Four of these sit on a robot's lower arm and meet cast lugs just past the ends of its travel.
- Datum: an M6 thread, 13 mm deep, in a flat cast seat.
- A cast rib stands 15 mm behind the thread, 12 mm high and about 50 long.
- At two of the four places a low kerb lies 45 mm ahead.
- The lug comes from ahead. It covers everything higher than 4.6 mm above the seat.
- Passing parts leave 20 mm above the seat.
- Cushion a slow run into the stop. In a crash up to 35 kN passes through once, and the part may then be replaced.
- Oil mist, sand and spray.
- One person must be able to change it with one key.
- 4,800 a year.

One M6 screw can't take 35 kN sideways, so the shape leans on the rib. Its flat back stands 1 mm from the rib, and a blow closes that gap and goes into the casting.

NBR stands the oil. It is pressed in a mould that parts at the underside, with 3° of draft and rounded top edges. The body is 18 mm high, about 56 long and 63 wide, and ends in a blunt point toward the lug.

The screw's head sits in a 14 mm well on an 11 mm floor. It ends 1 mm below the top, and 9 mm of a 20 mm screw is left for the thread. Rubber keeps no tension in a screw, so medium-strength thread locker holds it, and it is turned only until the head dents the floor.

Rubber of this size softens a slow contact only. At 35 kN it is squeezed hard between lug and rib, and should be changed. The screw stands between the two: 35 kN on the 840 mm² that the lug can press on is 42 MPa, and rubber gives way by more than the 37 mm from its nose to the screw's head before it bears that. The lug can then shear the screw, so a new one goes in too. The key can't turn out a stub, and pliers can't grip one that breaks off at the seat, so after such a crash the need for one key is missed. To meet it, the screw must stay below the lug: a flanged button screw M6 x 12, its head 3.3 mm high, on a floor of 1 mm instead of 11 ends 4.3 mm above the seat and leaves 11 mm for the thread. The well must then be 15 mm wide for the 13.6 mm flange. Rubber at 42 MPa pushes on the 45 mm² side of that head with 1.9 kN, which an M6 screw can take. Whether so thin a floor lasts has to be tested. How much energy it takes has to be tested.

The model, in build123d:

```python
"""Damper."""

from build123d import *

DRAFT = 1.5
DAMPER = [(-14, -22, 4), (-14, 22, 4), (30, 32, 4), (42, 0, 6), (30, -32, 4)]
DAMPER_H = 18
WAY = {"+X": Vector(1, 0, 0), "-X": Vector(-1, 0, 0), "+Y": Vector(0, 1, 0), "-Y": Vector(0, -1, 0), "+Z": Vector(0, 0, 1), "-Z": Vector(0, 0, -1)}
ORIGIN = (0, 0, 0)


def facing(at, side):
    return Plane(at, x_dir=(0, 1, 0) if "X" in side else (1, 0, 0), z_dir=WAY[side])


def seat(at, side, turn=0):
    return Location(facing(at, side)) * Rot(0, 0, turn)


def outline(corners):
    """A polygon with a radius at each corner that names one."""
    with BuildSketch() as sketch:
        points = [c[:2] for c in corners]
        clockwise = sum(a[0] * b[1] - a[1] * b[0] for a, b in zip(points, points[1:] + points[:1])) < 0
        Polygon(*(points[::-1] if clockwise else points), align=None)
        for corner in corners:
            if len(corner) > 2 and corner[2]:
                fillet(sketch.vertices().sort_by_distance((*corner[:2], 0))[0], corner[2])
    return sketch.sketch


def revolved(profile, at=ORIGIN, side="+Z"):
    with BuildPart() as body:
        with BuildSketch(Plane.XZ):
            add(outline([(d / 2, *rest) for d, *rest in profile]))
        revolve(axis=Axis.Z)
    return body.part.moved(seat(at, side))


def drafted(shape, axis, start, parting, end, edge=0, draft=DRAFT):
    """An outline drawn along X, Y or Z, with draft both ways from the parting, and a radius round the ends."""
    plane = {"X": Plane.YZ.offset(parting), "Y": Plane.XZ.offset(-parting), "Z": Plane.XY.offset(parting)}[axis]
    heights = (parting - start, end - parting) if axis == "Y" else (end - parting, parting - start)
    with BuildPart() as body:
        for height, flipped in zip(heights, (False, True)):
            if height:
                with BuildPart() as half:
                    extrude(outline(shape) if isinstance(shape, list) else shape, amount=height, taper=draft)
                    if edge:
                        fillet(half.faces().sort_by(Axis.Z)[-1].edges(), edge)
                    if flipped:
                        mirror(about=Plane.XY, mode=Mode.REPLACE)
    return body.part.moved(Location(plane))


with BuildPart() as damper:
    add(drafted(DAMPER, "Z", 0, 0, DAMPER_H, edge=2, draft=3))
    add(revolved([(0, 0), (6.6, 0), (7, 11), (14, 11), (15, DAMPER_H), (0, DAMPER_H)]), mode=Mode.SUBTRACT)

result = damper.part
```
